- Job: the fixed end stop of a robot's elbow, which also lets the cables through. Datum: the reducer's flange face and axis; 0° is where the cables enter.
- Free ring: between the reducer's body, 86 mm across, and a bore of 113 mm, up to the turning arm 36.5 mm above the face.
- The flange's M5 screws stand on a 96 mm circle at ±15°, ±45° and so on; longer ones may be used.
- Rubber cushions fill 58° to 80° on both sides, from 7 to 35 mm high, in two layers. Each has a round key of 5.2 mm, centred 1.5 mm beyond its end.
- A lug on the arm hits them with up to 157 N m.
- Cables in a row 30 mm wide come in from outside, at least 12 mm above the face, and turn upward into a guide. The guide stands 28 mm above the face on two M3 screws, at ±27° and 50.75 mm radius.
- 300 a year.

The lug pushes with 157 / 0.05 = 3,100 N on a ring only 13.5 mm wide, so the block is solid 6061, milled from bar. It is a 116° arc, 11.5 mm wide, 1 mm clear of body and bore.

Seen from the axis it is a U. Two towers 35 mm high back up the cushions over their full height. A gap 35 mm wide passes the cables, over a sill 10 mm high that ties the towers together. Steps at 28 mm carry the guide on M3 threads.

Four of the flange's own screws hold it: two in the sill, seated 6 mm above the face, and two sunk 7 mm into the towers.

At each end a 5 mm hole lies 1.5 mm inside the face, so it opens only 4 mm wide. The cushion's key is pushed in from above and can't pull out sideways.

CAD program (FreeCAD, mm):

```python
"""J3 stop block."""

from math import cos, radians, sin, tan
import FreeCAD as App
import Part
from FreeCAD import Vector

PITCH = {3: 0.5, 4: 0.7, 5: 0.8, 6: 1, 8: 1.25, 20: 1.5}  # ISO metric coarse, but fine for M20
TAP_DRILL = {3: 2.5, 4: 3.3, 5: 4.2, 6: 5, 8: 6.8}
CLEAR = {3: 3.4, 4: 4.5, 5: 5.5, 6: 6.6, 8: 9}
SINK = {3: 6, 4: 8, 5: 10, 6: 11, 8: 15}
DRILL_POINT = 140

# A housed strain wave cup unit. z = 0 is the flange's face on the input side.
GEAR_25 = {
    "thick": 10,
    "body": 86,
    "up": 40,  # output face
    "mount": (96, 12, 5),  # circle, count, thread
}
ARM_TIP_NEAR = 88.5
ARM_LAND = 1
HUB_PROUD = 9
ARM_SINK = 2.5
J3_STOP, STOP_GAP = (58, 45, 27), 1  # a stop block's half angle, and the angles of its outer screws and the guide's; room round the lugs
J3_BUFFER, BUFFER_KEY = (22, 14), (5, 1.5)  # angle and thickness of each of its two layers; the keyhole's diameter and depth to its centre
STOP_TOP, STOP_STEP, STOP_SILL, STOP_SEAT, STOP_WINDOW = 1.5, 7, 10, 6, 17.5  # under the land, and under that; over the flange: sill and screw seats; half width
GUIDE_EAR = 3
ELBOW_IN = 56.5


def polar(r, angle, z=0):
    return Vector(r * cos(radians(angle)), r * sin(radians(angle)), z)


def drill(spot, d, start, end):
    """A cylinder between two depths under the spot."""
    return Part.makeCylinder(d / 2, end - start, spot - Vector(0, 0, end))


def tapped(spots, m, depth):
    """Blind tapped holes, with the drill's point below the thread."""
    core = TAP_DRILL[m]
    drilled = depth + 3 * PITCH[m]
    point = core / 2 / tan(radians(DRILL_POINT / 2))
    tools = []
    for spot in spots:
        tools.append(drill(spot, m, 0, depth))
        tools.append(drill(spot, core, depth, drilled))
        tools.append(Part.makeCone(0, core / 2, point, spot - Vector(0, 0, drilled + point)))
    return tools


def sunk(spots, m, depth, sink):
    """Clearance holes, with counterbores for the heads."""
    tools = []
    for spot in spots:
        tools.append(drill(spot, SINK[m], 0, sink))
        tools.append(drill(spot, CLEAR[m], sink, depth))
    return tools


def box(x0, x1, y0, y1, z0, z1):
    return Part.makeBox(x1 - x0, y1 - y0, z1 - z0, Vector(x0, y0, z0))


def sector(inner, outer, start, end):
    """A band along a circle, with square ends."""
    middle = (start + end) / 2
    edges = [
        Part.Arc(polar(inner, start), polar(inner, middle), polar(inner, end)).toShape(),
        Part.LineSegment(polar(inner, end), polar(outer, end)).toShape(),
        Part.Arc(polar(outer, end), polar(outer, middle), polar(outer, start)).toShape(),
        Part.LineSegment(polar(outer, start), polar(inner, start)).toShape(),
    ]
    return Part.Face(Part.Wire(edges))


def stop_pair(r, angle, z):
    return [polar(r, s * angle, z) for s in (-1, 1)]


land = ARM_TIP_NEAR - ARM_LAND
face = land - HUB_PROUD
flange = face + ARM_SINK - GEAR_25["up"] + GEAR_25["thick"]  # where the stop block stands

# Lug, stop block and buffers, between reducer and barrel
inner, outer = GEAR_25["body"] / 2 + STOP_GAP, ELBOW_IN - STOP_GAP
band_r = (inner + outer) / 2

stop_top = land - STOP_TOP - flange
stop_step = stop_top - STOP_STEP

circle, count, m = GEAR_25["mount"]
sill_holes = sunk(stop_pair(circle / 2, 180 / count, stop_step), m, stop_step, stop_step - STOP_SEAT)
tower_holes = sunk(stop_pair(circle / 2, J3_STOP[1], stop_top), m, stop_top, STOP_STEP)

guide_spots = stop_pair(band_r + 1, J3_STOP[2], stop_step)
guide_taps = tapped(guide_spots, 3, 7)

keyholes = []
for s in (-1, 1):
    turn = App.Rotation(Vector(0, 0, 1), s * J3_STOP[0])
    spot = turn.multVec(Vector(band_r, -s * BUFFER_KEY[1], stop_top))
    keyholes.append(drill(spot, BUFFER_KEY[0], 0, 2 * J3_BUFFER[1]))

# Half the width of the step on which the guide stands.
stop_shelf = round(guide_spots[1].y + GUIDE_EAR + 1)

block = sector(inner, outer, -J3_STOP[0], J3_STOP[0]).extrude(Vector(0, 0, stop_top))
block = block.cut(box(0, ELBOW_IN, -stop_shelf, stop_shelf, stop_step, stop_top))
block = block.cut(box(0, ELBOW_IN, -STOP_WINDOW, STOP_WINDOW, STOP_SILL, stop_step))
for tool in sill_holes + tower_holes + guide_taps + keyholes:
    block = block.cut(tool)

result = block.removeSplitter()
Part.show(result)
```
